A reception robot smiles with LEDs behind a dark visor. This part hides everything round the lights and holds the visor.

From the centre of the head's ball (radius 88), in mm:
- It sits in an opening 0.2 wider all round than an outline with top z 58, brow x ±58 at z 49, cheek x ±56 at z 0, chin x ±49.5 at z −50 and bottom z −55, on a seat of radius 84.8.
- The visor is 2 thick and flush with the ball. Its edge is 3.8 inside that outline.
- The LED board's front is 46 ahead of the centre. The LEDs are 3 across and 5.2 high, with a collar 1 high.
- Eyes: x 26 ±2.7 at z 25, 26 ±8 at 22.7, 26 ±13 at 20; the same mirrored.
- Mouth: x ±2.7 at z −30, ±7.8 at −28, ±12.8 at −25.5, ±17.6 at −22.8.
- Only the lights may show. 3,000 a year.

To hide the board, the mask is a dish in black ABS, injection moulded and open to the front. Its floor is 1.5 mm thick.

The floor's rear face lies 47.6 mm ahead of the centre, 1.6 mm off the board, which clears the LEDs' collars. Twenty holes of 3.5 mm let the LEDs through, and their tips stand about 2 mm proud of the floor. From there the dish flares toward the visor, so the lights can also be seen from the side.

At the front, the dish runs into a rim that follows the ball. The rim rests on the head's seat at 84.8 mm and frames the visor with a border 3.6 mm wide, flush with the head. A step at a radius of 86 mm carries the visor's edge, so its 2 mm end flush as well. The visor is bonded there with 0.2 mm of play round it. A small flat at the top of the rim takes the gate.

The model, in build123d:

```python
"""Face mask. Black dish behind the visor, with a hole for each LED; its rim frames the visor."""

import math
from build123d import *

DRAFT = 1.0
GATE_FLAT = 0.4  # leaves room for the scar of a gate
HEAD_R = 88
VISOR_TOP, VISOR_BROW, VISOR_CHEEK, VISOR_CHIN, VISOR_BOTTOM, VISOR_CORNER = 58, (58, 49), (56, 0), (49.5, -50), -55, 6
VISOR_T, VISOR_BORDER, MASK_RIM_T = 2, 3.6, 1.2
EYE_X, EYE = 26, [(2.7, 25), (8, 22.7), (13, 20)]
MOUTH = [(2.7, -30), (7.8, -28), (12.8, -25.5), (17.6, -22.8)]
LEDS = sorted([(e * EYE_X + s * x, z) for e in (-1, 1) for s in (-1, 1) for x, z in EYE]) + sorted((s * x, z) for s in (-1, 1) for x, z in MOUTH)
FACE_DEPTH = 46
MASK_DEPTH, MASK_T = FACE_DEPTH + 1.6, 1.5  # clear of the LEDs' collars
MASK_ROWS = [(MASK_DEPTH, 7), (58, 6), (72, 3.5), (90, -3)]  # ahead of the middle, inside the mask's outer edge


def tan(degrees):
    return math.tan(math.radians(degrees))


def outline(*steps):
    """A face through points; a step of two points is an arc through the first to the second."""
    edges, here = [], steps[0]
    for step in steps[1:]:
        curved = isinstance(step, list)
        edges.append(Edge.make_three_point_arc(here, *step) if curved else Edge.make_line(here, step))
        here = step[1] if curved else step
    if Vector(here) != Vector(steps[0]):
        edges.append(Edge.make_line(here, steps[0]))
    return Face(Wire(edges))


def ball(radius):
    """A ball with its poles at the ears and its seam underneath."""
    return Solid.make_sphere(radius, Plane((0, 0, 0), x_dir=(0, 0, -1), z_dir=(1, 0, 0)))


def visor_outline(y, grow):
    (bx, bz), (cx, cz), (hx, hz), g = VISOR_BROW, VISOR_CHEEK, VISOR_CHIN, grow
    face = outline((-bx - g, bz + g), [(0, VISOR_TOP + g), (bx + g, bz + g)], [(cx + g, cz), (hx + g, hz - g)], [(0, VISOR_BOTTOM - g), (-hx - g, hz - g)], [(-cx - g, cz), (-bx - g, bz + g)])
    return Plane.XZ.offset(-y) * face.fillet_2d(max(VISOR_CORNER + g, 3), face.vertices()).outer_wire()


def visor_form(grow=0):
    """The mask's outline along y, drafted to open forward."""
    return Solid.make_loft([visor_outline(y, grow + (-y - 60) * tan(DRAFT)) for y in (-25, -100)], ruled=True)


def dish_form(inset=0):
    """The face mask's dish, which flares toward the visor, or with inset its room."""
    return Solid.make_loft([visor_outline(-depth - inset, -border - inset) for depth, border in MASK_ROWS])


front, back = HEAD_R - VISOR_T, HEAD_R - VISOR_T - MASK_RIM_T
with BuildPart() as mask:
    add((ball(HEAD_R) - ball(back)) & visor_form())
    add(dish_form() & ball(front - 0.5))
    chamfer([edge for edge in mask.edges(Select.NEW) if abs((edge @ 0.5).length - back) < 0.02], 0.8)
    add([dish_form(MASK_T), visor_form(-VISOR_BORDER) - ball(front)], mode=Mode.SUBTRACT)
    split(bisect_by=Plane.XY.offset(VISOR_TOP - GATE_FLAT), keep=Keep.BOTTOM)
    with Locations(Plane.XZ.offset(MASK_DEPTH)), Locations(*LEDS):
        Hole(1.75, 3)

result = mask.part
```
